A robot's wrist body rolls on the forearm and carries a tilting fork. Datum: crossing of roll axis x (forward) and tilt axis y; mm.

- Roll reducer: 122 flange at x −145, 70 pilot, eight M6 on 104 PCD.
- Tilt reducer: 110 flange at y 32, 70 pilot, ten M4 on 99 PCD, none within 30° of −x.
- Fork's support bearing: 40 bore, y −44 to −56.
- Drive shaft on x: 52 × 15 bearing at x −38.5 to −53.5, entering from the rear, with circlip. Its mitre gear, 47 across, meets another on y.
- Cross shaft on y: two 30 × 9 bearings between y −28 and −52, with circlip.
- The fork's bar, 90 from the tilt axis, swings ±130°; with its buffers it reaches 33.5 from its own centre.
- Zeroing: a gauge cartridge, M8 × 1, seats at x −175, y 73, and its feeler pin finds a notch in the forearm's rim. The fork's feeler pin finds a notch in this part at x 0, y −39.5, z 43.
- Rating plate: 44 × 14, glued to the neck at x −81, y −31.
- Peak bending 480 N m at x −53.
- Grease inside, coolant outside. 1,500 a year.

The swinging bar sets the neck. At 130° its centre is 90 × sin 50° = 69 mm from the roll axis. Less 33.5, that leaves 35.4 mm, so I make the neck 69 mm across, narrowing slightly forward. Inside, the 52 mm bearing must pass. A hollow left as cast at 53 mm would give it only 0.5 mm all round, and a sand core can be further out than that in size and place, so on some castings the bearing would jam. I therefore core the neck to 50 mm and bore it to 53 mm from the rear, in one setting with the bearing seat.

At the circlip groove the neck is weakest, 68 mm over 55 mm, with two flats 62 mm apart. There 480 N m gives about 30 MPa, which heat-treated A356 carries comfortably. Aluminium also keeps the weight at the end of the arm down.

The neck flares into the rear flange through a large blend, with pockets for the eight screws. In front it runs into a barrel 110 mm across that holds the mitre gears. Opposite the tilt reducer, a machined 40 mm trunnion carries the support bearing and houses the cross shaft. Sand cores form the neck's hollow and the pockets; the neck, the gear room and the bearing seats are then bored.

The model, in CadQuery:

```python
"""Wrist body."""

from math import radians, tan
import cadquery as cq

FOREARM_LENGTH = 655
PITCH = {4: 0.7, 10: 1}
BEARINGS = {"6200": (10, 30, 9), "6304": (20, 52, 15), "6908": (40, 62, 12)}
CIRCLIPS = {30: (31.4, 1.2), 52: (55, 2)}  # DIN 472: groove, thickness
DRILL_POINT = 140
LEAD_IN = 0.5
SEAT_D, SEAT_HOLE, SEAT_STOCK, SEAT_CUTTER = 10.6, 7, 1.5, 2.5  # back-faced seats of the M6 screws that sit in pockets
SHIM = 0.5  # DIN 988; each is picked in steps of 0.05 to set its mesh
GAUGE_REACH = 12
NOTCH_DEPTH = 1.5
LARGE_MITRE_BACK = 38
GEARBOX_FRONT = 484
WRIST_D = 122
NECK_REAR, NECK_SEAT = -145, -135
NECK = ((WRIST_D, -139, 3), (90, -119, 50), (69, -76, 220), (68, -26))  # diameter, x, blend
BARREL_Y, BARREL_D, TRUNNION_Y = (-42, 32), 110, -56
NECK_BEARING = LARGE_MITRE_BACK + SHIM
A5_SCREW_GAP = 30  # degrees each side of the neck, where its bearing seat leaves no depth for a screw of the reducer
WAVE_PILOT = {"A4": 85, "A5": 70, "A6": 60}
CROSS_BEARINGS = (28, 43)
CROSS_SEAT = (CROSS_BEARINGS[0] - SHIM, CROSS_BEARINGS[1] + BEARINGS["6200"][2] + SHIM)  # shoulder and circlip
A4_GAUGE_X, A5_GAUGE_Y = GEARBOX_FRONT - 4, -39.5


def evenly(count):
    return [(k + 0.5) * 360 / count for k in range(count)]


def outline(*corners):
    """A polygon; a third number rounds that corner."""
    wire = cq.Wire.makePolygon([cq.Vector(*corner[:2]) for corner in corners], close=True)
    for corner in corners:
        if len(corner) > 2:
            at = cq.Vector(*corner[:2])
            vertex = min(wire.Vertices(), key=lambda v: (v.Center() - at).Length)
            wire = wire.fillet2D(corner[2], [vertex])
    return cq.Workplane("XY").newObject([wire]).toPending()


def turned(profile, axis):
    """Revolves corners (diameter, height, radius of the corner if it has one)."""
    if axis == "X":
        return outline(*[(h, d / 2, *rest) for d, h, *rest in profile]).revolve(360, (0, 0, 0), (1, 0, 0))
    return outline(*[(d / 2, h, *rest) for d, h, *rest in profile]).revolve(360, (0, 0, 0), (0, 1, 0))


def output_rods(d, start, length):
    """Rods on the A4 output screws, from a depth below the flange."""
    return (
        cq.Workplane("YZ", origin=(NECK_REAR + start, 0, 0))
        .polarArray(104 / 2, evenly(8)[0], 360, 8)
        .circle(d / 2)
        .extrude(length)
    )


near, far = BARREL_Y

# casting
body = turned([(0, NECK_REAR), (WRIST_D, NECK_REAR), *NECK, (0, NECK[-1][1])], "X")
for side in (-1, 1):  # flats for the rating plate
    flat = outline((-122, side * 52), (-108, side * (far - 1), 12), (0, side * (far - 1)), (0, side * 52))
    body = body.cut(flat.extrude(50, both=True))

# barrel and trunnion
trunnion_seat = TRUNNION_Y + BEARINGS["6908"][2]
body = body.union(turned([
    (0, TRUNNION_Y), (40 - 2 * LEAD_IN, TRUNNION_Y), (40, TRUNNION_Y + LEAD_IN), (40, trunnion_seat),
    (45, trunnion_seat), (45, near), (84, near), (107, -6, 70), (BARREL_D, far), (0, far)], "Y"))

# ear of the gauge cartridge
x, y = A4_GAUGE_X - FOREARM_LENGTH, WRIST_D / 2 + GAUGE_REACH
ear = outline((x - 10, y + 1), (x - 10, y - 7), (NECK_REAR + 2, y - 7), (NECK_REAR + 2, 44), (-122, 44), (-132, y + 1, 8))
body = body.union(ear.extrude(10, both=True))

grip = NECK_SEAT - NECK_REAR
body = body.cut(output_rods(12, grip + SEAT_STOCK, 30))

pocket = cq.Workplane("XY").box(25, 22, 20, centered=(False, True, True)).edges("|X").fillet(6)
for angle, pocket_y in ((75, -12), (-75, -12), (28, 6), (-28, 6)):
    body = body.cut(pocket.translate((38, pocket_y, 0)).rotate((0, 0, 0), (0, 1, 0), -angle))

body = body.cut(turned([(0, NECK_REAR), (64, NECK_REAR), (64, -132), (50, -114), (50, -60), (0, -60)], "X"))

# A4 pilot, bearing way, hollow shaft bearing seat with its circlip groove, mitre gear way
# the core leaves 1.5 of stock in the bearing way, so that the bearing passes in every casting
groove_d, thickness = CIRCLIPS[52]
groove_x = -(NECK_BEARING + BEARINGS["6304"][2])
body = body.cut(turned([
    (0, NECK_REAR), (70 + 2 * LEAD_IN, NECK_REAR), (70, NECK_REAR + LEAD_IN), (70, NECK_REAR + 4),
    (53, NECK_REAR + 4), (53, -60), (52, -60 + LEAD_IN),
    (52, groove_x - thickness - 0.1), (groove_d, groove_x - thickness - 0.1), (groove_d, groove_x), (52, groove_x),
    (52, -NECK_BEARING), (48.5, -NECK_BEARING), (48.5, -NECK_BEARING + 24), (0, -NECK_BEARING + 24)], "X"))

# A4 output screws
body = body.cut(output_rods(SEAT_HOLE, 0, grip + SEAT_CUTTER + 0.2))
body = body.cut(output_rods(SEAT_D, grip, SEAT_CUTTER))

# A5 pilot, gear room, mitre gear way, cross shaft seat with its circlip groove
pilot = WAVE_PILOT["A5"]
groove_d, thickness = CIRCLIPS[30]
shoulder, groove_y = -CROSS_SEAT[0], -CROSS_SEAT[1]
body = body.cut(turned([
    (0, far), (pilot + 2 * LEAD_IN, far), (pilot, far - LEAD_IN), (pilot, far - 4.5),
    (60, far - 4.5), (60, -25), (26.5, -25), (26.5, shoulder), (30, shoulder),
    (30, groove_y), (groove_d, groove_y), (groove_d, groove_y - thickness - 0.1), (30, groove_y - thickness - 0.1),
    (30, TRUNNION_Y + LEAD_IN), (30 + 2 * LEAD_IN, TRUNNION_Y), (0, TRUNNION_Y)], "Y"))

# A5 case screws
thread_depth = 30 - 22 + 2 * PITCH[4]
drill_d, drill_depth = 3.3, thread_depth + 2 * PITCH[4]
drill = turned([
    (0, 0), (4, 0), (4, -thread_depth), (drill_d, -thread_depth), (drill_d, -drill_depth),
    (0, -drill_depth - drill_d / 2 / tan(radians(DRILL_POINT / 2)))], "Y").translate((99 / 2, far, 0))
for angle in evenly(12):
    if abs(angle - 180) > A5_SCREW_GAP:
        body = body.cut(drill.rotate((0, 0, 0), (0, 1, 0), angle))

# gauge seat and gauge cartridge
body = body.cut(cq.Workplane("XZ", origin=(x, y + 1, 0)).circle(16 / 2).extrude(1))
body = body.cut(cq.Workplane("XZ", origin=(x, y + 1, 0)).circle(8 / 2).extrude(14))

# zero notch, a 90 degree vee
rise = NOTCH_DEPTH + 2
notch_end, root = A5_GAUGE_Y - 2 + 10 / 2, 43 - NOTCH_DEPTH
vee = (
    cq.Workplane("XZ", origin=(0, notch_end, root))
    .polyline([(0, 0), (rise, rise), (-rise, rise)])
    .close()
    .extrude(10)
)
vee_end = (
    cq.Workplane("XZ", origin=(0, notch_end, root + 0.02))
    .polyline([(0, 0), (rise, rise), (0, rise)])
    .close()
    .revolve(360, (0, 0, 0), (0, 1, 0))
)
body = body.cut(vee).cut(vee_end)

# grease plugs
for plane, at in (("XY", (0, 10, 53 + 4)), ("YZ", (53 + 4, 10, 0))):
    body = body.cut(cq.Workplane(plane, origin=at).circle(10 / 2).extrude(-14))
    body = body.cut(cq.Workplane(plane, origin=at).circle((10 - PITCH[10]) / 2).extrude(-(25 + 4)))

result = body
```
